The shell is the turning body of a 160 mm wheel motor, closed at one end. Take z = 0 at the closed end's outer face.

- Bearing 6002, 32 across: z 13.5 to 22.5. It brings 1,417 N radially and 450 N axially, either way.
- Magnet ring, steel, 114.08 across: z 17.5 to 49.5, 15 N m. A straight knurl on its last 8 mm, toward the cover, holds it when the shell is hot.
- Cover: joint at z 55.5, spigot 114.97 across and 5 long with an O-ring, six M4 screws on a 122 circle, 10.3 mm deep.
- Sensor cap, 56.8 across, 2.8 thick, flush outside: O-ring 39 x 1.5, three M3 screws on a 48 circle.
- Standing sensor board, 32 across, z 3.9 to 11.3, fitted from outside.
- Standing coils: radius 34 to 49, down to z 14.9.
- Standing carrier inside the coils: hub 32 across, down to z 25.5; spokes down to z 28; rim 53 inside and 63 outside, down to z 16.
- Tread, cast on: z 13 to 55.

Keep it light. Magnets run 0.45 mm from the core. 5,000 a year.

Lightness, ribs and 5,000 a year point to a die casting in A380. The ring seat, the cover's bore and the bearing seat are then turned in one chucking, because the magnets' gap is only 0.45.

The drum is about 4 thick with 1° draft. The closed end is 3 thick, and twelve ribs, 9 high at the boss and 3 at the wall, carry the bearing load outward under the coils. The boss is 40 across, 4 thick round the bearing. A 28 mm shoulder on one side and a circlip groove on the other take side load both ways.

The cover's bore is 115 and the ring seat 114, so the ring passes the O-ring's face without scoring it. A 38 mm port gives the sensor board 3 mm all round.

Six lugs 14 long give the M4 threads depth below a 4 mm flange. With twelve slimmer ribs between them they stand out of the drum and key the tread against turning.

CAD program (CadQuery, mm):

```python
"""Shell. Die-cast cup: drum, ribbed closed end, the boss of the inner bearing and the seat of the encoder cap."""

from math import radians, tan
import cadquery as cq

LEAD_IN, EDGE, RING_LEAD = 0.5, 0.3, 1  # chamfers: at seats, at edges, and where the O-ring enters
TREAD_Z = 34  # middle of tread, magnets and core
JOINT_Z = 55.5
SCREWS = 6
SCREW_PCD = 122
SCREW_D = 4
WALL, CAST_R, DRAFT = 3, 1.5, 3  # of the die castings
GROOVE_DEPTH = 1.2
RIB_T, RIB_FLARE = 2, 0.4
BEARING_6002, LOWER_Z = (15, 32, 9, 20.4), 13.5
SEAT_PRESS = 0.02
LOWER_BOSS_D, BOSS_FOOT_D = 40, 45
CLIP_32 = (33.7, 3.2, 5.4)  # DIN 472, over the 6002's outer ring
BORE_GROOVE_W = 1.3
BORE_LAND = 1.7
BORE_CLIP_Z = LOWER_Z + BEARING_6002[2]
LOWER_BOSS_Z = BORE_CLIP_Z + BORE_GROOVE_W + BORE_LAND
END_D, DRUM_D, DRUM_Z, DRUM_DRAFT = 100, 122, 11, 1  # closed end and drum
FLANGE_D, FLANGE_T = 131, 4
DRUM_BORE, RING_SEAT_D, LEDGE_D = 115, 114, 111  # H7; the rotor ring passes the O-ring's face untouched
LUG_D, LUG_L, KEY_RIB_D, KEY_RIB_L = 8.4, 14, 5, 31  # screw lugs and ribs key the tread
KEY_RIB_TURNS = (20, 40)  # from each lug
THREAD_DEPTH, TAP_DRILL_D, TAP_DRILL_DEPTH = 12, 3.3, 14.5  # M4
SHELL_RIBS, SHELL_RIB_H = 12, (9, 3)
RIB_TURN = 15  # of the first rib in shell and cover
PORT_D, PORT_Z, SHOULDER_BORE = 38, 11, 28  # the encoder's room, open to the closed end
PAD_D, CAP_LUG_D, CAP_LUG_Z = 63, 7.5, 13
CAP_THREAD_DEPTH, CAP_DRILL_D, CAP_DRILL_DEPTH = 6.5, 2.5, 8  # M3
RING_LIP_T = 1
MAGNET_L = 28
SPACER_T = 1.5
MAGNET_Z = TREAD_Z - MAGNET_L / 2
RING_W, RING_Z = MAGNET_L + 2 * SPACER_T + RING_LIP_T, MAGNET_Z - SPACER_T - RING_LIP_T
CAP_D = 57
CAP_T = 2.8
CAP_SCREWS = 3
CAP_SCREW_D = 3
CAP_SCREW_PCD = 48
CAP_GROOVE_D = 42  # for an O-ring 39 x 1.5


def slope(length, angle=DRAFT):
    return length * tan(radians(angle))


def outline(corners):
    """A sketch through corners (u, v) or (u, v, radius)."""
    sketch = cq.Sketch().polygon([c[:2] for c in corners + corners[:1]])
    for u, v, radius in (c for c in corners if len(c) == 3):
        sketch = sketch.reset().vertices(cq.NearestToPointSelector((u, v, 0))).fillet(radius)
    return sketch.reset()


def turned(corners):
    """A body turned about the z axis from corners (r, z) or (r, z, radius)."""
    return cq.Workplane("XZ").placeSketch(outline(corners)).revolve(360, (0, 0, 0), (0, 1, 0))


def around(body, pcd, count, turn=0, z=0):
    """Copies of a body on a pitch circle at height z."""
    return (
        cq.Workplane("XY", origin=(0, 0, z))
        .polarArray(pcd / 2, turn, 360, count)
        .eachpoint(lambda loc: body.val().moved(loc), True)
    )


def make_rib(r0, r1, foot, heights):
    """A drafted radial rib with a flared root and a round crest; negative heights hang it from its foot."""
    sections = []
    for r, height in zip((r0, r1), heights):
        way, half = (1 if height > 0 else -1), RIB_T / 2 + slope(abs(height))
        side = [(half + 2 * RIB_FLARE, foot - way * RIB_FLARE), (half, foot + way * RIB_FLARE, 1), (RIB_T / 2, foot + height, 0.6)]
        section = outline(side + [(-c[0], *c[1:]) for c in reversed(side)])
        sections.append(section.moved(cq.Location(cq.Vector(0, 0, r))))
    return cq.Workplane("YZ").placeSketch(*sections).loft(ruled=True)


def blind_thread(d, depth, drill_d, drill_depth):
    """A tapped hole from z = 0 down, with its countersink and the drill's point."""
    mouth, point = d / 16, slope(drill_d / 2, 20)
    return turned([(0, 0), (d / 2 + mouth, 0), (d / 2, -mouth), (d / 2, -depth), (drill_d / 2, -depth),
                   (drill_d / 2, -drill_depth), (0, -drill_depth - point)])


def drum_r(z):
    return DRUM_D / 2 + slope(z - DRUM_Z, DRUM_DRAFT)


def shell_outside():
    """Drum, flange, screw lugs and ribs: what the tread is cast on."""
    under = JOINT_Z - FLANGE_T
    outside = turned([(0, 0), (END_D / 2, 0, 6), (DRUM_D / 2, DRUM_Z, 4), (drum_r(under), under, 1),
                      (FLANGE_D / 2, under), (FLANGE_D / 2, JOINT_Z), (0, JOINT_Z)])
    for d, length, angles in ((LUG_D, LUG_L, (0,)), (KEY_RIB_D, KEY_RIB_L, KEY_RIB_TURNS)):
        lug = turned([(0, 0), (d / 2, 0), (d / 2 - slope(length, DRUM_DRAFT), -length, 1), (0, -length)])
        lug = lug.rotate((0, 0, 0), (0, 0, 1), 180)
        for angle in angles:
            outside = outside.union(around(lug, SCREW_PCD, SCREWS, angle, under))
    return outside


seat, bore, boss = (BEARING_6002[1] - SEAT_PRESS) / 2, DRUM_BORE / 2, LOWER_BOSS_D / 2
corner, ledge_foot = END_D / 2 - slope(WALL, 22.5), LEDGE_D / 2 - slope(RING_Z - DRUM_Z)
pad, groove, ring_top = CAP_T + WALL, CAP_T + GROOVE_DEPTH, RING_Z + RING_W
clip, clip_top = CLIP_32[0] / 2, BORE_CLIP_Z + BORE_GROOVE_W
foot, neck = BOSS_FOOT_D / 2, LOWER_Z + (BOSS_FOOT_D - LOWER_BOSS_D) / 2
lug_h = CAP_LUG_Z - WALL
lug = turned([(0, 0), (CAP_LUG_D / 2 + slope(lug_h), 0), (CAP_LUG_D / 2, lug_h, 1), (0, lug_h)])
lug = lug.rotate((0, 0, 0), (0, 0, 1), 180)
rib = make_rib(boss - 2, bore - 1, WALL, SHELL_RIB_H)
room = (
    turned([
        (0, LOWER_Z), (seat, LOWER_Z), (seat, BORE_CLIP_Z), (clip, BORE_CLIP_Z), (clip, clip_top), (seat, clip_top),
        (seat, LOWER_BOSS_Z - LEAD_IN), (seat + LEAD_IN, LOWER_BOSS_Z), (boss - slope(LOWER_BOSS_Z - neck, 2), LOWER_BOSS_Z, 0.8),
        (boss, neck, CAST_R), (foot - slope(LOWER_Z - pad, 2), LOWER_Z, CAST_R), (foot, pad, CAST_R), (PAD_D / 2 - 1, pad, 3), (PAD_D / 2 + 2, WALL, 3),
        (corner, WALL, 3), (ledge_foot, WALL + ledge_foot - corner, 3), (LEDGE_D / 2, RING_Z),
        (RING_SEAT_D / 2, RING_Z), (RING_SEAT_D / 2, ring_top), (bore, ring_top + RING_LEAD),
        (bore, JOINT_Z - RING_LEAD), (bore + slope(RING_LEAD, 20), JOINT_Z), (0, JOINT_Z)])
    .cut(around(rib, 0, SHELL_RIBS, RIB_TURN))
    .cut(around(lug, CAP_SCREW_PCD, CAP_SCREWS, RIB_TURN, WALL))
)
outside, thread = shell_outside(), blind_thread(SCREW_D, THREAD_DEPTH, TAP_DRILL_D, TAP_DRILL_DEPTH)
cap_thread = blind_thread(CAP_SCREW_D, CAP_THREAD_DEPTH, CAP_DRILL_D, CAP_DRILL_DEPTH).rotate((0, 0, 0), (1, 0, 0), 180)
port = turned([(0, 0), (CAP_D / 2 + EDGE, 0), (CAP_D / 2, EDGE), (CAP_D / 2, CAP_T), (CAP_GROOVE_D / 2, CAP_T), (CAP_GROOVE_D / 2, groove),
               (PORT_D / 2, groove), (PORT_D / 2, PORT_Z), (SHOULDER_BORE / 2, PORT_Z), (SHOULDER_BORE / 2, LOWER_Z), (0, LOWER_Z)])
shell = (
    outside
    .cut(room)
    .cut(port)
    .cut(around(thread, SCREW_PCD, SCREWS, z=JOINT_Z))
    .cut(around(cap_thread, CAP_SCREW_PCD, CAP_SCREWS, RIB_TURN, CAP_T))
)

result = shell
```
